Design the filler cap for a 10 litre crop-spray tank on a drone. It is opened at every refill, often with wet gloves, and it must not leak when the liquid sloshes.

All heights are from the top of the neck. The neck is 50 mm outside and 42 mm inside. It has two turns of trapezoid thread, pitch 5 mm, standing 2 mm proud, 2.6 mm wide at the root with 30 degrees between the flanks. The thread's centre line runs from 13.5 to 3.5 mm below the top. The tank's shoulder is 18 mm below the top. The tank has a breather of its own, so the cap needs no vent.

A flat EPDM gasket, 52 x 42 x 2 mm, seals on the neck's top and should stay in the cap when it is off. The aircraft's deck edge passes 36 mm from the neck's axis. The cap meets pesticides and sun. Quantity: 200 a year, so keep tooling cheap.

PP stands up to spray chemicals and moulds well. Plain PP turns brittle and cracks in the sun, so the cap must be moulded in a UV-stabilised grade. The thread is the difficulty: at 2 mm deep it cannot be stripped off a plain core, and an unscrewing core would not pay at 200 a year. So a simple two-part tool moulds the blank, and the bore and thread are turned afterwards.

The bore is 51 mm, which leaves 0.5 mm of radial play on the neck and 1.5 mm of thread engagement. The groove runs out into a 4 mm relief. Above that, 1.5 mm of plain bore grips the 52 mm gasket by its edge and keeps it in the cap.

The cap is 60 mm across and 20 mm high, with a 2.5 mm roof. Screwed down, its skirt stops about 2 mm above the shoulder. Twelve ribs give wet gloves a hold, and they reach 31 mm from the axis, clear of the deck. One degree of draft lets the outside leave the mould.

CAD program (CadQuery, mm):

```python
"""Tank cap, roof up. z = 0 is the skirt's open end, 15.9 mm below the neck's top when the gasket is squeezed to 1.6 mm."""

import math
import cadquery as cq

NECK_D = 50
NECK_PITCH = 5
RIDGE = 2
THREAD_ANGLE = 30
THREAD_PLAY = 0.5
THREAD_TIP = 1.9
CAP_D, CAP_H, CAP_T, CAP_RIBS = 60, 20, 2.5, 12
CAP_SEAT, CAP_RELIEF = 1.5, 4  # under the cap's roof the bore grips the gasket; below it the thread runs out
CAP_THREAD_Z = CAP_H - CAP_T - CAP_SEAT - CAP_RELIEF / 2  # where the groove ends, in the relief


def thread_turn(radius, width):
    """One turn of the trapezoid thread, outward from that radius and so wide at its crest."""
    foot = RIDGE + 0.4
    root = width + 2 * foot * math.tan(math.radians(THREAD_ANGLE / 2))
    path = cq.Wire.makeHelix(NECK_PITCH, NECK_PITCH, radius)
    return (
        cq.Workplane("XZ")
        .polyline([
            (radius + RIDGE - foot, -root / 2),
            (radius + RIDGE, -width / 2),
            (radius + RIDGE, width / 2),
            (radius + RIDGE - foot, root / 2),
        ])
        .close()
        .sweep(path, isFrenet=True)
    )


CAP_MINOR = NECK_D + 2 * THREAD_PLAY
RELIEF_DEEP = RIDGE + 0.1


def thread_bore(minor, depth, relief_end, relief_w):
    """The bore and relief for a neck's thread, from the origin; both ends of the thread are chamfered to below its root."""
    r, root = minor / 2, minor / 2 + RELIEF_DEEP
    relief_start = relief_end - relief_w
    return (
        cq.Workplane("XZ")
        .polyline([
            (0, 0),
            (root, 0),
            (r, RELIEF_DEEP),
            (r, relief_start - RELIEF_DEEP),
            (root, relief_start),
            (root, relief_end),
            (r, relief_end),
            (r, depth),
            (0, depth),
        ])
        .close()
        .revolve(360, (0, 0), (0, 1))
    )


def cap_blank():
    """The cap's outside, before its bore is turned and threaded."""
    rib = cq.Solid.makeCone(1.9, 1.4, CAP_H - 2)
    ribs = (
        cq.Workplane("XY")
        .polarArray(CAP_D / 2 - 0.8, 0, 360, CAP_RIBS)
        .eachpoint(lambda loc: rib.moved(loc))
    )
    return (
        cq.Workplane("XY")
        .circle(CAP_D / 2)
        .extrude(CAP_H, taper=1)
        .faces(">Z")
        .edges()
        .fillet(1.5)
        .union(ribs)
    )


cap = cap_blank().cut(thread_bore(CAP_MINOR, CAP_H - CAP_T, CAP_H - CAP_T - CAP_SEAT, CAP_RELIEF))
groove = thread_turn(CAP_MINOR / 2, THREAD_TIP)
for turn in range(1, 5):
    cap = cap.cut(groove.translate((0, 0, CAP_THREAD_Z - turn * NECK_PITCH)))

result = cap
```
